The belt of an exhaust fan is kept tight by a bought spring tensioner, which needs a mount on the drive frame; 2,000 a year. Measured from the fan shaft's axis and downstream from the belt's middle plane, the frame offers two upright faces in line, 104 mm to the left as one looks upstream, each with an M10 hole 86 mm downstream, one 61.5 mm below the axis and one 224.5 mm above. The tensioner bolts on with M10 at 148 mm left and 90 mm up, its mounting face 58 mm downstream and square to the shaft, and a 6 mm peg 22 mm above that bolt takes the spring's 16 N·m.

The frame's faces run along the shaft and the tensioner wants a face across it, so the part is an angle. It is one long piece, 322 mm, that reaches both frame holes with 18 mm beyond each. Bolted that far apart, it can't swing round either bolt, and the spring's torque adds only 16 / 0.286 = 56 N of push and pull there.

The sheet is 3 mm thick, and I check it at the peg. 16 N·m at 22 mm is 730 N, and on 6 × 3 mm of sheet that is 40 MPa, comfortable for galvanised steel. The peg's hole is 6.6 mm and the bolt holes 11 mm.

The mounting leg stands out 82 mm from the frame, which puts 38 mm of sheet beyond the tensioner's bolt and supports its case. Laser cutting and a single bend make it, with no tooling of its own.

The part in CadQuery (millimetres):

```python
"""Tensioner bracket. Looking upstream, X runs right and Y up from the fan shaft's axis; Z runs downstream, and the belt's middle plane is z = -116."""

import cadquery as cq

M6_HOLE = 6.6
M10_HOLE = 11
RAIL_HOLES = (108, 178)
SHELF_T = 3
SHELF_HALF = 104
BLOCK_H = 36.5
MOTOR_SHELF = sum(RAIL_HOLES) - BLOCK_H
TENSIONER_AT = (-148, 90)
TENSIONER_Z = -58
TENSIONER_PEG = 22
MOUNT_DROP, MOUNT_Z, MOUNT_EDGE, MOUNT_LEG = 25, -30, 18, 82  # the part spans both of the frame's upright faces

MOUNT_BOLTS = (-BLOCK_H - MOUNT_DROP, MOTOR_SHELF - MOUNT_DROP)
MOUNT_Y, MOUNT_L = sum(MOUNT_BOLTS) / 2, MOUNT_BOLTS[1] - MOUNT_BOLTS[0] + 2 * MOUNT_EDGE
MOUNT_HOLES = [(*TENSIONER_AT, M10_HOLE), (TENSIONER_AT[0], TENSIONER_AT[1] + TENSIONER_PEG, M6_HOLE)]  # the peg takes the spring's torque

x, z = -SHELF_HALF - SHELF_T, TENSIONER_Z + SHELF_T  # the inside corner of the bend
angle = (
    cq.Workplane("XZ", origin=(0, MOUNT_Y, 0))
    .polyline([
        (-SHELF_HALF, MOUNT_Z + MOUNT_EDGE),
        (-SHELF_HALF, TENSIONER_Z),
        (-SHELF_HALF - MOUNT_LEG, TENSIONER_Z),
        (-SHELF_HALF - MOUNT_LEG, z),
        (x, z),
        (x, MOUNT_Z + MOUNT_EDGE),
    ])
    .close()
    .extrude(MOUNT_L / 2, both=True)
    .edges(cq.selectors.NearestToPointSelector((x, MOUNT_Y, z)))
    .fillet(SHELF_T)
    .edges(">X and <Z")
    .fillet(2 * SHELF_T)
)

result = (
    angle.copyWorkplane(cq.Workplane("YZ", origin=(-SHELF_HALF, 0, 0)))
    .pushPoints([(y, MOUNT_Z) for y in MOUNT_BOLTS])
    .hole(M10_HOLE, 4)
)
for x, y, d in MOUNT_HOLES:
    result = result.copyWorkplane(cq.Workplane("XY", origin=(x, y, z))).hole(d, 4)
```
